Each folding propeller blade of a drone swings on one pivot, which is held by a hub on one side and a plate on the other. From the hub's face, the hub has a 5 mm pilot 1.5 mm deep and then an M4 thread that ends 7 mm deep, where nothing may stand out; on the other side the plate begins at 9 mm, is 2 mm thick and has a 5.05 mm hole, and the blade's 5.15 mm bore is centred 4.2 mm from the face. At full speed the blade pulls sideways with 730 N and bends the pivot with 1.5 N m, the blade must stay free to turn when all is tight, and 160,000 pivots are needed a year.

The blade must not be clamped, so the pivot is a shoulder screw. Its 12.5 mm shoulder spans pilot, gap and plate (1.5 + 9 + 2). It bottoms in the hub before the head can squeeze the blade.

The shoulder is 4.94 mm in diameter and enters the 5 mm pilot, so the M4 thread takes no side load. Pull and moment together put about 475 N on the plate, 5.8 mm from the blade's middle. Taken at a point, that bends the shoulder with 475 × 5.8 / 11.8 = 233 MPa. Hardened to class 10.9, with a yield of 940 MPa, it has ample margin.

At 160,000 a year, heading 23MnB4 wire and rolling the thread wastes little steel. An undercut behind the thread lets the shoulder seat squarely. The threaded end is 5.4 mm long and stops 0.1 mm short of the hub's back. An 8.5 mm head with a 2.5 mm hexagon socket bears on the plate.

A plain thread would not hold: so short a screw stretches too little to stay tight under vibration and a swinging blade, and if it works out, the blade flies off. The 4.3 mm of thread therefore carries a dry locking patch of medium strength, a microencapsulated adhesive that is put on after hardening and kept clear of the shoulder. The hub's thread must be free of oil, and the adhesive must cure for its maker's full time before the first flight. A screw that has been taken out is replaced by a new one.

The model, in FreeCAD:

```python
"""Blade screw. The origin is under the head, on the plate's outer face; the thread points to -z, and the hub's face lies at z = -11."""

import math
import FreeCAD as App
import Part
from FreeCAD import Vector

BLADE_T = 6.4
BLADE_PIN_D = 5
BLADE_PILOT = 1.5
HUB_UNDER = -64
NYLON_T = 1
BLADE_GAP = 0.6
PLATE_T = 2
PLATE_TOP = HUB_UNDER - 2 * NYLON_T - BLADE_T - BLADE_GAP
NECKS = {3: (2.3, 0.8), 4: (3, 1.1)}  # diameter and width of the undercut on a shoulder screw

BLADE_SCREW = (8.5, 2.4, BLADE_PIN_D - 0.06, BLADE_PILOT + HUB_UNDER - PLATE_TOP + PLATE_T, 4, 5.4, 2.5)  # its thread carries a dry locking patch, clear of the shoulder
KEY_DEPTH = 1.6
HEAD_ROUND = 0.4


def shoulder_screw(head, high, shoulder, grip, thread, length, key):
    neck, undercut = NECKS[thread]

    # half profile as (radius, height), from the head's rounded rim down and back up the axis
    profile = [(head / 2, high - HEAD_ROUND), (head / 2, 0), (shoulder / 2, 0), (shoulder / 2, -grip), (neck / 2, -grip), (neck / 2, -grip - undercut),
               (thread / 2, -grip - undercut), (thread / 2, -grip - length), (0, -grip - length), (0, high), (head / 2 - HEAD_ROUND, high)]
    points = [Vector(r, 0, z) for r, z in profile]
    bulge = HEAD_ROUND * (1 - math.sqrt(0.5))
    rim = Part.Arc(points[-1], Vector(head / 2 - bulge, 0, high - bulge), points[0]).toShape()
    outline = Part.Wire(Part.makePolygon(points).Edges + [rim])
    screw = Part.Face(outline).revolve(Vector(0, 0, 0), Vector(0, 0, 1), 360)

    # hexagon socket, key is its width across flats
    corner = key / 2 / math.cos(math.pi / 6)
    hexagon = [Vector(corner * math.cos(i * math.pi / 3), corner * math.sin(i * math.pi / 3), high) for i in range(6)]
    socket = Part.Face(Part.makePolygon(hexagon + hexagon[:1])).extrude(Vector(0, 0, -KEY_DEPTH))
    return screw.cut(socket)


result = shoulder_screw(*BLADE_SCREW)
Part.show(result)
```
